A delivery robot's upper tower stands above its base deck, with a gap between them. This part holds the two apart.

- The lower deck's top face and the tower floor's underside are 46 mm apart. Both are 3 mm aluminium sheet.
- Four places, at x ±158 and y ±88 mm from the robot's centre, each with a 6.6 mm hole in both sheets.
- A plastic cover on the base has an 18 mm hole round each place.
- The tower weighs about 28 kg loaded. A 100 N push 750 mm above the lower deck adds about 210 N up or down at each place, on top of 70 N of weight.
- Indoors, dry. 6,000 a year.

The cover's 18 mm holes limit the post's thickness, and the 6.6 mm holes want an M6 thread in each end. A 16 mm round bar suits both: 5 mm of wall round the thread, and 1 mm of clearance all round in the cover.

Load does not decide the size. At the threaded section 280 N over 173 mm² is under 2 MPa, and a quarter of the push, 25 N at 23 mm, adds about 1.5 MPa of bending. So 6061 aluminium is ample and quick to turn. The part is turned to 46 mm and tapped at both ends, 15 mm of full thread in an 18 mm hole. The two holes leave about 7 mm of solid metal between their drill points. A 0.5 mm chamfer at each end takes off the burr, so the faces sit flat on the sheets. Both ends are alike, so it cannot be fitted upside down.

The part in OpenSCAD (millimetres):

```openscad
// Post.

$fn = 96;

POST_D = 16;
POST_H = 46;
POST_TAP = 15;
POST_DRILL = 18;
LEAD_IN = 0.5;
eps = 0.01;

function rise(run, degrees) = run * tan(degrees);

// A blind tapped hole with its drill point.
module tapped(d, pitch, thread, depth) {
    core = (d - pitch) / 2;
    rotate_extrude()
        polygon([
            [0, -eps],
            [d / 2, -eps],
            [d / 2, thread],
            [core, thread],
            [core, depth],
            [0, depth + rise(core, 31)]
        ]);
}

module post_blank(height) {
    r = POST_D / 2;
    rotate_extrude()
        polygon([
            [0, 0],
            [r - LEAD_IN, 0],
            [r, LEAD_IN],
            [r, height - LEAD_IN],
            [r - LEAD_IN, height],
            [0, height]
        ]);
}

difference() {
    post_blank(POST_H);
    tapped(6, 1, POST_TAP, POST_DRILL);
    translate([0, 0, POST_H])
        rotate([180, 0, 0])
            tapped(6, 1, POST_TAP, POST_DRILL);
}
```
